The bow of our inflatable boat runs into quay walls. Design a guard for the seam there. It holds no air.

Take the stem's tip and the seam plane as datum. The panel behind it is rounded and about 135 mm to each side of the centreline at 105 behind the tip, where the deck is 101 above the seam. A band of coated cloth, 0.8 thick, already covers the seam all round and reaches 30 above and below it. The side strakes and their tapes end 105 behind the tip, and your part should meet them there.

The panel is at 1 bar in use and is rolled up for transport. Salt water and sun are normal. Yearly need: 100.

A guard that rolls up with the hull has to be soft, so this is PVC-coated fabric, 0.8 thick, like the band it protects. It wraps the stem from one strake end to the other in one piece.

It stands 108 high, from 24 below the seam to 84 above. The lower edge ends on the seam band. Above the band the cap runs down off its edge and lies directly on the deck cloth for the last 36, which gives it a second bonding face.

The stem is curved both in plan and in height, and a flat strip would pucker there. The cloth is therefore drawn warm over a former that includes the step of the band, then trimmed at its edges.

The model, in build123d:

```python
"""Bow cap. x points to starboard, y forward from the stern and z up from the seam plane; the stem's tip is at y = 3200."""

import math
from bisect import bisect
from build123d import *

LENGTH, HALF_T, SKIN, GLUE = 3200, 75, 0.8, 0.1
ROCKER_FROM, ROCKER = 2280, 72
SEAM_RISE, SEAM_MID = 0.6, 200  # the seam is one plane that climbs to the bow and halves the panel at this y
STRIP_STATIONS = 9
PANEL = [(0, 74, 42), (35, 130, 54), (85, 184, 82), (170, 250, 154), (270, 312, 226), (380, 366, 290), (500, 406, 340), (650, 432, 376), (850, 452, 402), (1150, 470, 423),
         (1600, 484, 437), (2050, 470, 422), (2450, 412, 358), (2700, 344, 278), (2900, 260, 174), (3040, 178, 80), (3120, 116, 36), (3170, 68, 20), (3200, 30, 12)]
STERN_BAND = (-24, 48)
PLEAT_PITCH = 18
PLEAT_SWEEP = 16
BOW_CAP_Y, BOW_CAP = 3095, (-24, 84)
RAIL_BAND, BAND_RAMP = (-30, 30), 9  # one band of cloth laps the panel's seam from outside, all round; what lies over it runs down off its edges


def sin(a): return math.sin(math.radians(a))


def cos(a): return math.cos(math.radians(a))


def tan(a): return math.tan(math.radians(a))


def fair(rows):
    """A batten through rows (y, a, b, ...): gives a, b, ... at any y."""
    ys, n = [r[0] for r in rows], len(rows)
    gap = [b - a for a, b in zip(ys, ys[1:])]
    columns = []
    for v in list(zip(*rows))[1:]:
        pivot, load, bend = [1.0] * n, [0.0] * n, [0.0] * n
        for i in range(1, n - 1):
            f = gap[i - 1] / pivot[i - 1] if i > 1 else 0
            pivot[i] = 2 * (gap[i - 1] + gap[i]) - f * gap[i - 1]
            load[i] = 6 * ((v[i + 1] - v[i]) / gap[i] - (v[i] - v[i - 1]) / gap[i - 1]) - f * load[i - 1]
        for i in range(n - 2, 0, -1):
            bend[i] = (load[i] - gap[i] * bend[i + 1]) / pivot[i]
        columns.append((v, bend))

    def at(y):
        i = min(max(bisect(ys, y) - 1, 0), n - 2)
        t = (y - ys[i]) / gap[i]
        return [(1 - t) * v[i] + t * v[i + 1] + gap[i] ** 2 / 6 * (((1 - t) ** 3 - 1 + t) * m[i] + (t ** 3 - t) * m[i + 1]) for v, m in columns]
    return at


panel_row = fair(PANEL)


def slope(f, y): return f(y + 0.5) - f(y - 0.5)


def height(y, side):
    """From the seam to the deck (1) or to the bottom (-1)."""
    rocker = ROCKER * (max(y - ROCKER_FROM, 0) / (LENGTH - ROCKER_FROM)) ** 2
    return HALF_T + side * (rocker - (y - SEAM_MID) * tan(SEAM_RISE))


def outline(plane, points): return [plane.from_local_coords(tuple(p)) for p in points]


def curve(points):
    """A spline with the same knots at every station, so that a loft through such curves is fair."""
    return Edge.make_spline([Vector(p) for p in points], parameters=[k / (len(points) - 1) for k in range(len(points))])


def lofted(sections):
    """A loft through closed outlines: a batten runs through like points, and a strip lies between each two, in lengths of a few stations. A ring ends on its first outline."""
    breaks = [0, *range(STRIP_STATIONS, len(sections) - STRIP_STATIONS // 2, STRIP_STATIONS), len(sections) - 1]
    faces = [Face(Wire.make_polygon(sections[k])) for k in (0, -1) if sections[0] is not sections[-1]]
    for first, last in zip(breaks, breaks[1:]):
        battens = [curve(points) for points in zip(*sections[first:last + 1])]
        strips = [Face.make_surface_from_curves(a, b) for a, b in zip(battens, battens[1:] + battens[:1])]
        faces += [Face(strip.outer_wire()) if strip.is_planar else strip for strip in strips]
    return Solid(Shell(faces)).fix()


def panel_at(y, side, out=0.0):
    """Half width, half width of the flat and height of one half of the panel, out from its outer face."""
    wide, flat = panel_row(y)
    nose = max(HALF_T - min(y, LENGTH - y), 0) / (HALF_T + out)
    return wide + out * math.hypot(1, slope(lambda v: panel_row(v)[0], y)), flat, (height(y, side) + out) * math.sqrt(max(1 - nose ** 2, 4e-6))


def band_lift(z):
    """How far the rail band holds the cloth that lies over it off the panel."""
    t = min(max((abs(z) - RAIL_BAND[1]) / BAND_RAMP - 1, 0), 1)
    return (SKIN + GLUE) * (1 + cos(180 * t)) / 2


def panel_x(y, z):
    """The panel's half width at that height; 0 where there is no panel."""
    if not 0 < y < LENGTH:
        return 0
    wide, flat, high = panel_at(y, 1 if z > 0 else -1)
    return flat + (wide - flat) * math.sqrt(1 - (z / high) ** 2) if abs(z) < high else 0


def band_reach(y0, way, bearing, z):
    """How far the panel's outside lies from the centre line at y0, along a bearing from astern (way -1) or ahead (1)."""
    near, far = 0, 400
    for _ in range(26):
        r = (near + far) / 2
        near, far = (r, far) if abs(r * sin(bearing)) < panel_x(y0 + way * r * cos(bearing), z) else (near, r)
    return near


def band_line(y0, way, bearing, levels, out, pleat=0):
    """Points (radius, z) up a band round one end of the panel, out(z) from the panel; its ends may be pleated."""
    points = []
    for z in levels:
        r = band_reach(y0, way, bearing, z)
        round_ = (band_reach(y0, way, bearing + 2, z) - band_reach(y0, way, bearing - 2, z)) / (r * math.radians(4))
        up = (band_reach(y0, way, bearing, z + 1) - band_reach(y0, way, bearing, z - 1)) / 2
        fold = pleat * max(1 - (90 - abs(bearing)) / PLEAT_SWEEP, 0) ** 2 * sin(180 * (z - STERN_BAND[0]) / PLEAT_PITCH) ** 2
        points.append((r + fold + out(z) * math.hypot(1, round_, up), z))
    return points


def band_stations(y0, way, beyond=0):
    bearings = range(-90 - beyond, 91 + beyond, 5)
    return [(b, Plane(origin=(0, y0, 0), x_dir=(sin(b), way * cos(b), 0), z_dir=(way * cos(b), -sin(b), 0))) for b in bearings]


def band_levels(span, strips=16): return [span[0] + (span[1] - span[0]) * k / strips for k in range(strips + 1)]


def cap_line(y0, way, bearing, span, out, pleat):
    """Up stern band or bow cap, out from its inside, which lies on the rail band."""
    return band_line(y0, way, bearing, band_levels(span), lambda z: band_lift(z) + 2 * GLUE + out, pleat)


y0 = BOW_CAP_Y
way = 1
span = BOW_CAP
pleat = 0

sections = [outline(plane, cap_line(y0, way, b, span, SKIN, pleat) + cap_line(y0, way, b, span, 0, pleat)[::-1]) for b, plane in band_stations(y0, way)]
with BuildPart() as band:
    add(lofted(sections), clean=False)

result = band.part
```
